The end of a conveyor deck is closed by two thin sheet covers, one from above and one from below. Between a chain track and the centre rollers, this part bridges the frame and gives both covers something to be fixed to.

Datum: the middle of the part's width, at the plane behind the covers' faces and the level on which the lower cover's flange lies.
- Frame plates face each other 376.5 mm apart. One starts 48 mm above the datum, the other 70 mm; both reach 166 mm or more.
- The upper cover's top lies at 166 mm. Its face is fixed by M5 screws from outside, at ±78 mm and 146 mm up.
- The lower cover's flange is fixed by M5 screws from below, at ±120 mm and 19 mm behind the face.
- The inside is out of reach once the covers are on.
- It carries the covers only.
- Indoors; 600 a year.

The two covers' faces meet edge to edge in one plane, but their screws stand at right angles, so a C-section suits: an upright web for the face screws, a lower flange for the screws from below and an upper flange under the cover's top. It is laser-cut from 3 mm S235 and bent twice, 166 mm high with 32 mm flanges.

The frame plates end 48 and 70 mm above the lower flange, so that flange hangs below its welds. The bend stiffens it enough for a sheet cover. The rail is 376.5 mm long and fits straight between the plates.

Nobody can hold a nut inside, so all four screw points are 6.4 mm holes for M5 clinch nuts, pressed in before welding. In the lower flange they lie 13 mm from the free edge and 16 mm from the web, which leaves the press tool room.

The part in CadQuery (millimetres):

```python
"""End rail. Its origin lies in the plane of its outer face, at the middle of its width, 552 mm below the brief's datum."""

import cadquery as cq

CLINCH_HOLE = {4: 5.4, 5: 6.4}  # for self-clinching nuts in thin sheet
DECK_TOP = 720
APRON_Z = 550
APRON_T = 2
APRON_FOOT_SPAN = 120
DECK_COVER_T, FACE_SCREW_SPAN, FACE_SCREW_Z, RAIL_T = 2, 78, 698, 3
CHAIN_Y = 473
CHEEK_GAP = 45
CHEEK_T = 4
ROLLER_GAP = 132
CHEEK_IN = CHAIN_Y - CHEEK_GAP / 2 - CHEEK_T
ROLLER_OUT = ROLLER_GAP / 2 + CHEEK_T

END_RAIL_L = CHEEK_IN - ROLLER_OUT

low, top = APRON_Z + APRON_T, DECK_TOP - DECK_COVER_T

inside = (
    cq.Workplane("XY", origin=(-32, 0, low + RAIL_T))
    .box(32 - RAIL_T, END_RAIL_L, top - low - 2 * RAIL_T, centered=(False, True, False))
    .edges("|Y and >X")
    .fillet(3)
)

rail = (
    cq.Workplane("XY", origin=(-32, 0, low))
    .box(32, END_RAIL_L, top - low, centered=(False, True, False))
    .edges("|Y and >X")
    .fillet(3 + RAIL_T)
    .cut(inside)
)

rail = (
    rail.copyWorkplane(cq.Workplane("YZ"))
    .pushPoints([(-FACE_SCREW_SPAN, FACE_SCREW_Z), (FACE_SCREW_SPAN, FACE_SCREW_Z)])
    .hole(CLINCH_HOLE[5], RAIL_T)
)
rail = (
    rail.copyWorkplane(cq.Workplane("XY", origin=(0, 0, low + RAIL_T)))
    .pushPoints([(-19, -APRON_FOOT_SPAN), (-19, APRON_FOOT_SPAN)])
    .hole(CLINCH_HOLE[5], RAIL_T)
)

result = rail
```
